Three small servo motors in a robot arm drive belts, and each needs a plate that joins it to the casting and lets the belt be tensioned. Yearly need: 9,000.

Datum: the motor's axis, with x along the belt. The motor has a 40 mm square flange, 5 mm thick, a pilot of 30 mm standing out 2.5 mm, and holes for M4 screws on a 46 mm circle at 45°. The screws are driven from the motor's side. The casting offers two M4 threads at y = ±27.5, on ledges.

The motor must shift 2 mm either way along x. The belt pulls with up to 77 N, about 11 mm in front of the motor's flange, and its pulley begins 5.8 mm in front of it. On one of the three drives the gear's pulley is close by: its axis is 40 mm from the motor's, its flanges are 37.6 mm across, and it begins 4.8 mm in front of the motor's flange. The motor weighs 0.7 kg. The place is dry.

The pulley leaves less than 6 mm in front of the motor, so the plate is flat and 5 mm thick. Mild steel S235 gives the M4 screws seven turns of thread in that thickness. At 9,000 a year a laser cuts the outline, the bore and the slots in one go. The two threads are then drilled and tapped, and the plate is zinc plated.

The body is 39 mm square, just inside the motor's flange. Two ears, 15 mm wide, bring the length to 67 mm. Each has a slot 4.5 mm wide with 4 mm between its end centres, which gives the 2 mm of travel either way. On the drive with the close gear pulley, however, a straight edge would meet that pulley's flange after 1.7 mm toward the gear, 0.3 mm too soon. The two edges that lie across the belt therefore each have a notch in the middle, 20 mm wide and 1.5 mm deep; at full travel this clears the flange by 1.2 mm, and it leaves 2.85 mm of steel beside the bore.

A 30.3 mm hole centres the motor on its pilot. Two motor screws, on one diagonal, are enough for a 0.7 kg motor and 77 N.

CAD program (CadQuery, mm):

```python
"""Small motor plate."""

import cadquery as cq

CLEARANCE = {3: 3.4, 4: 4.5, 5: 5.5, 6: 6.6, 10: 12}

# The motor
SQUARE = 40
PILOT = 30
CIRCLE = 46
SCREW = 4

# The plate: x runs along the belt, and the slots set its tension
THICK = 5
SPAN = 55
EAR = 6
TRAVEL = 4
NOTCH = (1.5, 20)  # in both edges across the belt, for the flange of a close gear pulley: depth, width

half, ear = SQUARE / 2 - 0.5, TRAVEL / 2 + EAR - 0.5

blank = (
    cq.Workplane("XY")
    .rect(2 * half, 2 * half)
    .extrude(THICK)
    .union(cq.Workplane("XY").rect(2 * ear, SPAN + 2 * EAR).extrude(THICK))
    .edges("|Z")
    .fillet(3)
)

notches = cq.Workplane("XY").rarray(2 * half, 1, 2, 1).rect(2 * NOTCH[0], NOTCH[1]).extrude(THICK)

result = (
    blank.cut(notches)
    .faces(">Z")
    .workplane(origin=(0, 0, THICK))
    .circle(PILOT / 2 + 0.15)
    .cutThruAll()
    # The screws that hold a motor plate to its casting
    .pushPoints([(0, SPAN / 2), (0, -SPAN / 2)])
    .slot2D(TRAVEL + CLEARANCE[4], CLEARANCE[4])
    .cutThruAll()
    # The screws through a motor's flange into its plate
    .polarArray(CIRCLE / 2, 45, 360, 2)
    .circle(SCREW / 2)
    .cutThruAll()
)
```
